Twenty times on each vehicle a formed plastic skin has to be joined to a flat metal sheet that meets it at a right angle. I'd like one small bracket for all these places, so 2,000 a year.

Datum: the corner where the bracket's skin side meets its sheet side. On the skin side lies a bed of elastic adhesive, 4 mm thick and 40 x 40 mm, starting at the corner. On the sheet side an M5 screw comes through the sheet, 25 mm from the corner and in the middle of the bed's width. It comes from the far side, and nobody can reach in to hold a nut. The skin pulls with up to 100 N in any direction. In the sun it shifts by up to 1 mm against the sheet. Damp gets in.

Two flat faces at a right angle are a piece of stock angle. So the bracket is a 40 mm length sawn from 40 x 40 x 3 mm 6063, with one drilled hole. There is no tool to pay for and no fold to set.

One leg offers the full 40 x 40 mm to the adhesive. At 100 N the bond sees only 0.06 MPa, and a shift of 1 mm shears the 4 mm bed by a quarter of its thickness, which an elastic adhesive follows.

The other leg has a 6.4 mm hole, 25 mm from the corner, for a pressed-in M5 nut. The screw then needs a hand on one side only. At 3 mm the leg is thick enough to grip the nut, and its place leaves 15 mm to the edge and ample room to the bonded leg.

Aluminium needs no paint here, but the bonded face can't stay as it comes from the saw. Stock is oily, and damp creeps under a bond on bare aluminium. So abrade that face, degrease it and give it the adhesive maker's primer for aluminium before the bed goes on.

The part in build123d (millimetres):

```python
"""Shell bracket."""

from build123d import *

CUT = Mode.SUBTRACT
CLINCH = {4: (5.4, 7.9), 5: (6.4, 8.7)}  # hole, body
CLINCH_HOLE = CLINCH[5][0]
BRACKET = (40, 40, 3)
BRACKET_L = 40
BRACKET_HOLE = 25


def rounded_outline(*corners):
    """A polygon through corners (u, v) or (u, v, radius)."""
    points = [c[:2] for c in corners]
    clockwise = sum(a[0] * b[1] - b[0] * a[1] for a, b in zip(points, points[1:] + points[:1])) < 0
    with BuildSketch() as outline:
        Polygon(*(points[::-1] if clockwise else points), align=None)
        for u, v, radius in [c for c in corners if len(c) == 3]:
            fillet(outline.vertices().sort_by_distance((u, v, 0))[0], radius)
    return outline.sketch


def rod(d, start, end, plane=Plane.XY, at=(0, 0)):
    """A round bar along the plane's normal."""
    return Solid.make_cylinder(d / 2, abs(end - start), Plane(plane.from_local_coords((*at, min(start, end))), plane.x_dir, plane.z_dir))


def angle_bar(section, length):
    """Sawn angle along z, about its middle, with its corner on the axis."""
    a, b, t = section
    with BuildPart() as bar:
        extrude(rounded_outline((0, 0), (a, 0), (a, t), (t, t), (t, b), (0, b)), length / 2, both=True)
    return bar.part


with BuildPart() as bracket:
    add(angle_bar(BRACKET, BRACKET_L))
    add(rod(CLINCH_HOLE, -5, 5, Plane.XZ, (BRACKET_HOLE, 0)), mode=CUT)

result = bracket.part
```
